At the rear of a robot's foot, two cable connectors must be mounted over an opening in a cast box. 400 a year.

Origin: the middle of the opening; y sideways, z up.
- Box: opening 290 x 76, surrounded by a foam gasket 8 wide that stands 1 mm proud. M6 threads at y = 0, ±83, ±166 and z = ±54. The machined face ends 69 above the middle.
- Power connector at (66, 0): body window 108 x 35, fixing holes 130 x 32 apart, for M4.
- Signal connector at (-84, 0): window 35 x 60, fixing holes 32 x 83 apart, for M4.
- Both have flanges 5 thick with their own gaskets, and are fitted from outside.
- Load: plugging forces and the pull of the floor cables.
- IP67, spray.

Two windows and two rows of holes in a flat sheet are laser work. The plate is 360 × 130 mm with 10 mm corners, which covers the gasket and both screw rows and ends 4 mm below the edge of the machined face.

Its thickness follows from the connectors. They are screwed on from outside with nothing behind, so the plate itself carries the M4 threads. At 5 mm they have 1.25 diameters of engagement. An M4 × 10 screw through the 5 mm flange then ends flush with the back. That matters at the signal connector, whose threads lie over the foam gasket and would otherwise pierce it. The power connector's four threads open into the box, so the M4 screws are fitted with thread locker, which also keeps water from creeping in along them.

The same 5 mm of S235 keeps the plate flat between screws 83 mm apart, so the foam is pressed evenly. Ten 6.6 mm holes take the M6 screws. The plate is painted, and its threads are tapped in a jig.

CAD program (CadQuery, mm):

```python
"""Connector plate, drawn lying flat: x is the brief's y, y its z, and z runs out of the box from the plate's back. The middle of the opening is at (0, 100)."""

import cadquery as cq

CLEARANCE = {3: 3.4, 4: 4.5, 5: 5.5, 6: 6.6, 8: 9, 10: 11, 12: 13.5, 16: 17.5}

PLATE = 5
CONNECTOR_Z, PLATE_SIZE = 100, (360, 130)
PLATE_BOLTS = 6
POWER_SOCKET, SIGNAL_SOCKET = ((66, CONNECTOR_Z), (130, 32), (108, 35)), ((-84, CONNECTOR_Z), (32, 83), (35, 60))
SOCKETS = {"Power connector": POWER_SOCKET, "Signal connector": SIGNAL_SOCKET}
CONNECTOR_BOLTS = 4


sheet = (
    cq.Workplane("XY", origin=(0, CONNECTOR_Z, 0))
    .rect(*PLATE_SIZE)
    .extrude(PLATE)
    .edges("|Z")
    .fillet(10)
    .faces(">Z")
    .workplane(origin=(0, CONNECTOR_Z, PLATE))
    .rarray(83, 2 * 54, 5, 2)
    .hole(CLEARANCE[PLATE_BOLTS])
)

for (x, y), screws, window in SOCKETS.values():
    opening = cq.Workplane("XY", origin=(x, y, 0)).rect(*window).extrude(PLATE).edges("|Z").fillet(3)
    sheet = (
        sheet.cut(opening)
        .faces(">Z")
        .workplane(origin=(x, y, PLATE))
        .rect(*screws, forConstruction=True)
        .vertices()
        .hole(CONNECTOR_BOLTS)
    )

result = sheet
```
